The user of our standing trainer hangs in two leg slings, which draw the pelvis backward against a painted steel mast. Put something between them that a thinly dressed patient can lean on for half an hour.

The mast's front face is flat, 50 mm wide, and lies 145 mm behind the hip axis. The pelvis should come to rest 120 mm behind that axis. The backrest's lower edge is 83 mm above the hip axis, and your part must stay below it. Nothing limits it downward within 100 mm. The slings' own pads pass on either side, 38 mm from the mast's middle.

Allow for 300 N of backward push, a third of the heaviest user's weight. Expect sweat and disinfectant wipes. There are no holes in the mast here, and none may be added. Quantity: 200 a year.

The gap between mast and pelvis is 145 − 120 = 25 mm. But foam yields under the push: if a 25 mm block gives a fifth, the pelvis rests 5 mm too far back. So the block is 25 / 0.8 = 31 mm thick, for a grade that gives a fifth; if the chosen grade gives more or less, the thickness must follow it. Closed-cell foam fills the gap without a cover: it takes up no sweat and can be wiped. It is glued to the flat face, so the mast needs no holes and no hard screw head lies behind the user's spine.

The block is 60 mm wide, 5 mm more than the mast on each side, so the steel edges can't be felt. It is 150 mm tall. Centred about 2 mm above the hip axis, it ends 77 mm above it and stays 6 mm under the backrest. Over the flat part of the front, 300 N is 300 / (36 × 126) = 0.066 MPa; the foam's grade is to be tried at that pressure.

For skin that is far too much. 0.066 MPa is about 500 mmHg, some 15 times the 32 mmHg at which capillaries close, and half an hour of it can start a pressure sore. The pad as drawn misses its main need and must not be made at this size. No size within the brief cures that. Between the slings' pads, from the backrest to 100 mm below the hip axis, there is room for 76 × 183 mm; even if all of it bore evenly, 300 / (76 × 183) = 0.022 MPa is about 160 mmHg, five times the closing pressure. So the lead engineer must choose: have the slings moved for a wider pad, or have the pelvis held in another way. A wider pad needs about 220 × 150 mm, on a stiff plate welded to the mast: the flat part then bears 300 / (196 × 126) = 0.012 MPa, or 91 mmHg. That is still nearly three times the closing pressure, so even at this size half an hour isn't yet shown to be safe. With a 4 mm plate, foam that gives a fifth starts at (25 − 4) / 0.8 = 26 mm. The leg slings and their lugs must be laid out anew to clear the wider pad and still carry the user under the sit bones; if they can't, the pad must be cut away where they pass, and its pressure worked out anew. The pelvic wrap's lugs must reach out past the plate: their screws sit 58 mm from the mast's middle and go in from the front, where the plate would cover them. The pressure on the skin is to be measured before a patient uses it; the first sessions are to be short, and the skin checked for redness after each.

The outline is routed from sheet with 20 mm corners. The front edge is rounded to 12 mm, about two fifths of the thickness, so no ridge presses into the skin. The back stays flat to its edge, for the glue.

The model, in FreeCAD:

```python
"""Sacral pad. Closed-cell foam on the mast; the leg slings draw the pelvis against it, 120 mm behind the hip axis.

x runs across, y up and z forward from the mast's face. The origin is the middle of the glued back, about 2 mm above the hip axis.
"""

import FreeCAD as App
import Part
from FreeCAD import Vector

SACRAL_PAD = (60, 150, 31)  # 25 thick once the user's push has pressed it by a fifth
PAD_R = 12

w, h, thick = SACRAL_PAD
pad = Part.makeBox(w, h, thick, Vector(-w / 2, -h / 2, 0))
pad = pad.makeFillet(20, [e for e in pad.Edges if e.BoundBox.ZLength > thick / 2])
pad = pad.makeFillet(PAD_R, [e for e in pad.Edges if e.CenterOfMass.z > thick - 0.001])

result = pad
Part.show(result)
```
